It joins two guide blocks to the carriage plate above and anchors both belt tensioners; 300 a year. Datum: blocks' tops z = 0, carriage middle x = y = 0.

- Blocks: 34 x 56.8 mm, centred at y = ±35, each with four M4 threads on a 26 mm square; reference sides toward +x.
- Beam: channel 43 mm wide up to z = 11, then an opening 22 mm wide.
- Plate: a 20.1 mm wide groove with its roof at z = 24, screwed down by M5 at y = ±23 and ±49.
- A tensioner's tail enters each end to y = 32: 20 mm wide up to z = 3.5, then 16.4 mm wide up to z = 14. Its belt teeth, 1.2 mm high, must not jump.
- Tension screws, M5, at x = 0, z = 18.5, reach in to y = 56.5 at most and pull with 675 N.
- Buffers of 10 mm strike each end at x = ±16, z = 4.5, with 3.5 kN together.

The shape follows the beam's: a body 40 mm wide in the channel, then a neck 20 mm wide through the opening and into the plate's groove. It is milled from 6061-T6 bar.

Skirts 3 mm deep straddle the blocks. The one at +x is the datum edge that lines both up; the other has 0.2 mm of play. The body is 134 mm long, 3.6 mm past the blocks at each end, and the buffers strike its end faces beside the tunnel.

A tunnel runs right through for the tensioners, 16.6 mm wide with its roof at z = 14.4. That is close enough to keep the belt's teeth from jumping. A 20.1 mm rebate below guides the tails. It leaves 0.8 mm beside the block screws' holes, which bears a share of the clamping force under the heads, but no side load from the screws because they grip by friction.

Above the roof 9.6 mm of solid neck holds the plate's threads and, in each end, the tension screw's.

The part in CadQuery (millimetres):

```python
"""Saddle. Origin on the seat of the guide blocks; the tunnel under the neck takes the tensioners' tails, and its rebate guides their cradles."""

import math
import cadquery as cq

M3, M4, M5, M6 = 3, 4, 5, 6
PITCH = {M3: 0.5, M4: 0.7, M5: 0.8, M6: 1.0}
DRILL_POINT = 140
RUN_OUT = 3  # pitches drilled past a blind thread
LEAD_IN = 0.5
RAIL_Z = 22
BLOCK_WIDTH = 34
BLOCK_HEIGHT = 24
BLOCK_HOLES = 26
BLOCK_Y = 35
BLOCK_TOP = RAIL_Z + BLOCK_HEIGHT
PLATE_SCREW_Y = (-49, -23, 23, 49)
NECK, NECK_TOP, SLIDE_PLAY = 20, 70, 0.1
SADDLE_LENGTH, SADDLE_WIDTH, SADDLE_SHOULDER, SADDLE_SKIRT = 134, 40, 55.5, 3
SKIRT_PLAY = 0.2  # the skirt at +x is the datum edge of both blocks
TUNNEL, TUNNEL_TOP = 16.6, 60.4
SADDLE_HOLE, SADDLE_BORE, SADDLE_BORE_Z = 4.3, 7.5, 51.5
TENSION_Z = 64.5
TENSION_THREAD = 11.5
CRADLE_FLOOR = 49.5
SIDES = (-1, 1)
BLOCK_SCREWS = [(s * BLOCK_HOLES / 2, t * BLOCK_HOLES / 2) for t in SIDES for s in SIDES]
SADDLE_SCREWS = [(x, end * BLOCK_Y + y) for end in SIDES for x, y in BLOCK_SCREWS]


def tan(degrees):
    return math.tan(math.radians(degrees))


def both_sides(half):
    """A whole outline from its right half."""
    return half + [(-x, y) for x, y in reversed(half)]


def blind_thread(d, depth):
    """A blind tapped hole from z = 0 downward: thread, run-out and drill point."""
    core, floor = (d - PITCH[d]) / 2, depth + RUN_OUT * PITCH[d]
    return (
        cq.Workplane("XZ")
        .polyline([(0, 0), (0, -floor - core / tan(DRILL_POINT / 2)), (core, -floor), (core, -depth), (d / 2, -depth), (d / 2, 0)])
        .close()
        .revolve(360, (0, 0, 0), (0, 1, 0))
    )


shoulder, top = SADDLE_SHOULDER - BLOCK_TOP, NECK_TOP - BLOCK_TOP
seat = (BLOCK_WIDTH + SKIRT_PLAY) / 2
saddle = (
    cq.Workplane("XZ")
    .polyline(both_sides([(SADDLE_WIDTH / 2, -SADDLE_SKIRT), (SADDLE_WIDTH / 2, shoulder), (NECK / 2, shoulder),
                          (NECK / 2, top - LEAD_IN), (NECK / 2 - LEAD_IN, top)]))
    .close()
    .extrude(SADDLE_LENGTH / 2, both=True)
)
saddle = saddle.cut(
    cq.Workplane("XZ", origin=(-SKIRT_PLAY / 2, 0, 0))
    .polyline(both_sides([(seat + LEAD_IN, -SADDLE_SKIRT), (seat, LEAD_IN - SADDLE_SKIRT), (seat, 0)]))
    .close()
    .extrude(SADDLE_LENGTH / 2, both=True)
)
for width, roof in ((TUNNEL, TUNNEL_TOP), (NECK + SLIDE_PLAY, CRADLE_FLOOR + SLIDE_PLAY)):
    saddle = saddle.cut(cq.Workplane("XY").box(width, SADDLE_LENGTH, roof - BLOCK_TOP, centered=(True, True, False)))

saddle = (
    saddle.copyWorkplane(cq.Workplane("XY", origin=(0, 0, top)))
    .pushPoints(SADDLE_SCREWS)
    .cboreHole(SADDLE_HOLE, SADDLE_BORE, NECK_TOP - SADDLE_BORE_Z)
    .copyWorkplane(cq.Workplane("XY", origin=(0, 0, top)))
    .pushPoints([(0, y) for y in PLATE_SCREW_Y])
    .hole(M5)
)
for end in SIDES:
    saddle = saddle.cut(
        blind_thread(M5, TENSION_THREAD)
        .rotate((0, 0, 0), (1, 0, 0), -end * 90)
        .translate((0, end * SADDLE_LENGTH / 2, TENSION_Z - BLOCK_TOP))
    )

result = saddle
```
